- Door between a dish airlock and the workspace of a hypoxia cabinet. It swings 105° into the workspace, and the user must see the dishes through it.
- Datum: u forward from its vertical hinge line, h up from the workspace floor.
- Hatch in the flat side wall: h 15 to 173, from u 23 to a front edge that leans back 15°, at u 187 below and 145 above. The cabinet's front runs parallel, 18 mm further on, with screw heads 3.3 mm high on its inside.
- Gasket: a band 3 to 7 mm outside the hatch, 2.8 mm thick when shut, pushing with about 60 N.
- Magnet at u 100, h 205, its pole 1.3 mm proud of the wall; sensor at u 72. Both act on a 76 × 26 × 3 mm keeper on the door.
- Hinges at h 73 and 175, on the workspace face: M4 × 14 screws through 5 mm leaves, at u 12.5, ±16 mm.
- Handle: M4 legs 64 mm apart at u 95, h 128, with M4 × 16 screws.
- 37 °C, damp, dilute bleach. 80 a year.

The user has to see through this door, so it is clear acrylic, milled from sheet and polished afterwards.

Its outline follows the hatch, with the front edge leaning at the same 15°. It overlaps the hatch by 12 mm in front and 10 mm below, which covers the gasket with 5 and 3 mm to spare. That leaves 6 mm to the cabinet's front, 2.7 mm to the screw heads on it and 5 mm to the floor, so the door swings free.

The magnet pulls at the top only. The gasket's lower front corner is over 200 mm from it, and only the door's stiffness presses it shut. I make the door 15 mm thick, which is 1.5³ = 3.4 times as stiff as 10 mm.

The keeper lies in a pocket 1.5 mm deep and lands on the pole, which stops the door at 1.5 + 1.3 = 2.8 mm.

The handle's screws pass inside the gasket, so they need sealing washers. Recesses 8 mm deep leave a 7 mm web, and the M4 × 16 screws reach about 8 mm into the handle.

The part in CadQuery (millimetres):

```python
"""Inner door, drawn in the cabinet's side view.

x runs back, with the hinge line at 245: x = 245 - u.
y runs up, with the workspace floor at 117: y = h + 117.
z runs from the workspace face at 0 to the face towards the hatch at 15.
The functions front_y and side_outline call the first two y and z.
"""

from math import cos, radians, tan
import cadquery as cq

M4_FREE = 4.5
M4_RECESS = 10
BOTTOM = 25
SLOPE = 15
WALL = 10
HANDLE_WEB = 7
HINGE_HOLE = (16, 12.5)
INNER_HANDLE = (64, 8, 28, 12)
KEEPER = (76, 26)
KEEPER_SEAT, KEEPER_SUNK = [s + 0.6 for s in KEEPER], 1.5
INNER_Y = 245
INNER_Z = (122, 338)
INNER_HINGES = (190, 292)
INNER_T = 15
INNER_KEEPER, INNER_GRIP = (145, 322), (150, 245)


def front_y(z, inset=0):
    """The y at height z of a plane that lies inset behind the sloping front."""
    return (z - BOTTOM) * tan(radians(SLOPE)) + inset / cos(radians(SLOPE))


def side_outline(inset, z0, z1, back):
    """The corners of an outline from z0 to z1 whose front edge lies inset behind the cabinet's sloping front."""
    return [(front_y(z0, inset), z0), (back, z0), (back, z1), (front_y(z1, inset), z1)]


def hinge_screws(side):
    return [(s * HINGE_HOLE[0], side * HINGE_HOLE[1]) for s in (-1, 1)]


keeper_seat = (
    cq.Workplane("XY", origin=(*INNER_KEEPER, INNER_T))
    .rect(*KEEPER_SEAT)
    .extrude(-KEEPER_SUNK)
    .edges("|Z")
    .fillet(4)
)

door = (
    cq.Workplane("XY")
    .polyline(side_outline(WALL + 6, *INNER_Z, INNER_Y - 0.5))
    .close()
    .extrude(INNER_T)
    .edges("|Z")
    .fillet(6)
    .faces(">Z")
    .workplane(origin=(0, 0, INNER_T))
    .pushPoints([(INNER_Y - y, z + x) for z in INNER_HINGES for x, y in hinge_screws(1)])
    .hole(4)
    .cut(keeper_seat)
    .faces(">Z")
    .workplane(origin=(0, 0, INNER_T))
    .pushPoints([(INNER_GRIP[0] + s * INNER_HANDLE[0] / 2, INNER_GRIP[1]) for s in (-1, 1)])
    .cboreHole(M4_FREE, M4_RECESS, INNER_T - HANDLE_WEB)
)

result = door
```
